The rear closure of an electric clamp also houses its control board. Coordinates y, z in mm; z = 0 is mid-height, depth counts from the outer face.

- Frame ahead: outline y -21 to 99, z ±25, but only ±12.5 from y -21 to -10; recess y -7.5 to 89.5, z ±22.5, corners R3.5, 1.6 deep. The gasket between must end at 0.4.
- Tie rods with tapped M4 ends at y -4 and 72, z ±19; screw heads with 1 mm sealing rings must not stand out.
- Board: y -4.9 to 86.9, z ±19.9 in the middle, ±14.7 beyond y = 70; holes 3.2 at y 10 and 60, z ±15.5.
- M12 connectors on the board at y 37 and 78; their 16 mm flanges seal inside, 6 mm off the board.
- Keypad at y = 11: skirt 26 × 20, squeezed to 6 mm high; face 20 × 14.
- Key port 6 mm at y = 60, closed by a plug made for a 3 mm wall.
- Also an earth path. 2,000 a year.

The plug asks for a 3 mm wall, and connectors and keypad both ask for 6 mm behind it. So the inside has two levels: a 3 mm floor, and a ledge 9 mm from the outer face on which the board lies. One depth then serves connectors, keypad and board together.

The well is narrowed where the board's four screws go, which leaves lands for M3 threads. They are drilled 7 mm deep and stay blind, so no water follows them. Above the ledge, the window leaves 0.6 mm round the board.

Counterbores 5 mm deep take a 4 mm head and its 1 mm seal flush. The 2 mm spigot bottoms in the frame's 1.6 mm recess, which fixes the gasket at 0.4 mm.

Metal gives the earth path and stands spatter. The part is milled from 6061 flat bar in two set-ups. A casting die would need the same seats milled afterwards, for only 2,000 pieces a year.

The part in FreeCAD (millimetres):

```python
"""End cap: x is the brief's y, y is its z, and z is the depth from the outer face."""

import math
import FreeCAD as App
import Part
from FreeCAD import Vector

TAP_DRILL = {3: 2.5, 4: 3.3, 5: 4.2, 6: 5, 8: 6.8, 10: 8.5}
CLEARANCE = {2.5: 2.7, 3: 3.4, 4: 4.5, 5: 5.5, 6: 6.6, 8: 9}
COUNTERBORE = {3: 6, 4: 7.5, 5: 10, 8: 14}
DRILL_POINT = 140
EDGE = 0.3  # broken edges
ROD_Y = 34  # middle between the tie rods
PORT_D, PORT_WALL = 6, 3  # key port, and the wall that its plug is made for
MODULE = 0.8
WHEEL_TEETH = 48
PINION_TEETH = 17
MOTOR_OFFSET = MODULE * (WHEEL_TEETH + PINION_TEETH) / 2
MOTOR_Y = (ROD_Y - MOTOR_OFFSET, ROD_Y + MOTOR_OFFSET)
RELEASE_Y = MOTOR_Y[1]
CAP_L = 18
PACK_NEAR = -21
PACK_H = 25
REBATE_Y = -10
WALL = 2.5
ROOM_NEAR = REBATE_Y + WALL
ROOM_H = PACK_H - WALL
CAP_FAR = 92
CAP_HALF = [(CAP_FAR, PACK_H, 2), (REBATE_Y, PACK_H, 2), (REBATE_Y, 17, 3.5), (-14, 14, 2.5), (-14, 5, 3.5), (PACK_NEAR, 5, 2)]
CAP_PLAY = 0.2
REAR_SPIGOT = 2
CAP_SPIGOT_HALF = [(CAP_FAR - WALL - CAP_PLAY, ROOM_H - CAP_PLAY, 3.5), (ROOM_NEAR + CAP_PLAY, ROOM_H - CAP_PLAY, 3.5)]
WINDOW_HALF = [(87.5, 15.3, 4.5), (70, 15.3, 4), (64, 20.5, 4.5), (4, 20.5, 4.5), (-5.5, 11, 4.5)]
CAP_WELL_HALF = [(87, 11.5, 4), (55, 11.5, 3), (52, 20, 3.5), (18, 20, 3.5), (15, 11.5, 3), (-5, 11.5, 4)]
CAP_FLOOR, CAP_WELL = PORT_WALL, 6
CONNECTORS_Y = {"Power": 37, "Signal": 78}
CONNECTOR_HOLE = 12.2
TIE_HOLES = [(ROD_Y + i * 38, j * 19) for i in (-1, 1) for j in (-1, 1)]
TIE_SEAT = 5
BOARD_HOLES = [(y, j * 15.5) for y in (10, 60) for j in (-1, 1)]
BOARD_THREAD_L, BOARD_DRILL_L = 5.5, 7
KEYPAD_Y = 11
KEYPAD_PORT = (20, 14)


def outline(corners, z=0):
    """A face through corners (x, y, radius), at height z."""
    points = [Vector(x, y, z) for x, y, radius in corners]
    arcs = []
    for i, (x, y, radius) in enumerate(corners):
        corner = points[i]
        back = (points[i - 1] - corner).normalize()
        ahead = (points[(i + 1) % len(points)] - corner).normalize()
        half_angle = back.getAngle(ahead) / 2
        setback = radius / math.tan(half_angle)
        middle = (back + ahead).normalize() * (radius / math.sin(half_angle) - radius)
        arcs.append((corner + back * setback, corner + middle, corner + ahead * setback))
    edges = []
    for i, arc in enumerate(arcs):
        edges.append(Part.LineSegment(arcs[i - 1][2], arc[0]).toShape())
        edges.append(Part.Arc(*arc).toShape())
    return Part.Face(Part.Wire(edges))


def symmetric(half, z=0):
    return outline(half + [(x, -y, r) for x, y, r in reversed(half)], z)


def panel(x, y, length, width, radius):
    return outline([(x + i * length / 2, y + j * width / 2, radius) for i, j in ((-1, -1), (1, -1), (1, 1), (-1, 1))])


def drilled(origin, direction, *steps):
    """A hole from origin along direction, in steps (diameter, depth), ending in the drill's point."""
    parts = [Part.makeCylinder(d / 2, depth, origin, direction) for d, depth in steps]
    d, depth = steps[-1]
    point_l = d / 2 / math.tan(math.radians(DRILL_POINT / 2))
    parts.append(Part.makeCone(d / 2, 0, point_l, origin + direction * depth, direction))
    return parts[0].multiFuse(parts[1:]).removeSplitter()


up, down = Vector(0, 0, 1), Vector(0, 0, -1)

cap = symmetric(CAP_HALF).extrude(up * CAP_L)
cap = cap.fuse(symmetric(CAP_SPIGOT_HALF, CAP_L).extrude(up * REAR_SPIGOT)).removeSplitter()
rim = [e for e in cap.Edges if all(abs(v.Z - CAP_L - REAR_SPIGOT) < 1e-4 for v in e.Vertexes)]
cap = cap.makeChamfer(EDGE, rim)

cap = cap.cut(symmetric(WINDOW_HALF, CAP_FLOOR + CAP_WELL).extrude(up * CAP_L))
cap = cap.cut(symmetric(CAP_WELL_HALF, CAP_FLOOR).extrude(up * CAP_WELL))
cap = cap.cut(panel(KEYPAD_Y, 0, *KEYPAD_PORT, 3.5).extrude(up * CAP_FLOOR))
for y in CONNECTORS_Y.values():
    cap = cap.cut(Part.makeCylinder(CONNECTOR_HOLE / 2, CAP_L + 2, Vector(y, 0, -1)))
cap = cap.cut(Part.makeCylinder(PORT_D / 2, CAP_L + 2, Vector(RELEASE_Y, 0, -1)))
for at in TIE_HOLES:
    cap = cap.cut(drilled(Vector(*at, 0), up, (COUNTERBORE[4], TIE_SEAT), (CLEARANCE[4], CAP_L + REAR_SPIGOT)))
for at in BOARD_HOLES:
    cap = cap.cut(drilled(Vector(*at, CAP_FLOOR + CAP_WELL), down, (3, BOARD_THREAD_L), (TAP_DRILL[3], BOARD_DRILL_L)))

result = cap.removeSplitter()
Part.show(result)
```
